- Beds a battery pack in the beam of an outdoor cleaning robot, so that it neither rattles nor chafes.
- Pack: 180 x 165 x 76 mm, 2.4 kg, lower edges rounded by 4 mm.
- It lies on a flat sheet-metal tray, centred over an opening of 124 x 108 mm that must stay clear.
- A strap over the pack leaves 80 mm between the tray's floor and its own underside.
- The pad has to stay put while the pack is lowered in.
- Steady shaking from wheels that cross module gaps; -10 to 50 °C.
- 300 a year.

The strap leaves 80 mm for a 76 mm pack, so the pad has 4 mm when fitted. I make it 6 mm thick: squeezed by a third, it keeps pressing the pack against the strap and takes up the tolerances of folded sheet.

Self-adhesive foam suits this. It sticks to the tray before the pack goes in, and a steel-rule die cuts it in one stroke at little tooling cost.

The outline is 172 x 157 mm, 4 mm inside the pack on every side, so all of the foam bears on the flat bottom and none on the rounded edges. A full sheet would cover the tray's opening. I cut a frame 20 mm wide instead, whose inside of 132 x 117 mm stays at least 4 mm clear of the opening. Corners have a 5 mm radius.

CAD program (build123d, mm):

```python
"""Battery pad."""

import math
from build123d import *

BATTERY = (180, 165, 76)
PAD_T = 6
ADD = Mode.ADD
CUT = Mode.SUBTRACT


def corner(before, at, after, radius):
    """Start, middle and end of the arc that rounds a corner."""
    back, ahead = (before - at).normalized(), (after - at).normalized()
    half = math.radians(back.get_angle(ahead)) / 2
    reach = radius / math.tan(half)
    return at + back * reach, at + (back + ahead).normalized() * (radius / math.sin(half) - radius), at + ahead * reach


def outline(corners):
    """A closed sketch through corners (a, b), or (a, b, radius) where they are rounded."""
    if sum(p[0] * q[1] - q[0] * p[1] for p, q in zip(corners, [*corners[1:], corners[0]])) < 0:
        corners = corners[::-1]
    points = [Vector(*p[:2]) for p in corners]
    turns = [corner(points[k - 1], p, points[(k + 1) % len(points)], c[2]) if len(c) > 2 else (p,) for k, (p, c) in enumerate(zip(points, corners))]
    with BuildSketch() as sketch:
        with BuildLine():
            for turn, following in zip(turns, [*turns[1:], turns[0]]):
                if len(turn) == 3:
                    ThreePointArc(*turn)
                if (following[0] - turn[-1]).length > 1e-6:
                    Line(turn[-1], following[0])
        make_face()
    return sketch.sketch


def window(a0, a1, b0, b1, radius=0):
    return outline([(a, b, radius) if radius else (a, b) for a, b in ((a0, b0), (a1, b0), (a1, b1), (a0, b1))])


def along_z(sketch, z0, z1, mode=ADD):
    """Extrudes a sketch in (x, y)."""
    extrude(Plane.XY.offset(z0) * sketch, z1 - z0, dir=(0, 0, 1), mode=mode)


x, y, width = BATTERY[0] / 2 - 4, BATTERY[1] / 2 - 4, 20
with BuildPart() as pad:
    along_z(window(-x, x, -y, y, 5), 0, PAD_T)
    along_z(window(width - x, x - width, width - y, y - width, 5), 0, PAD_T, CUT)

result = pad.part
```
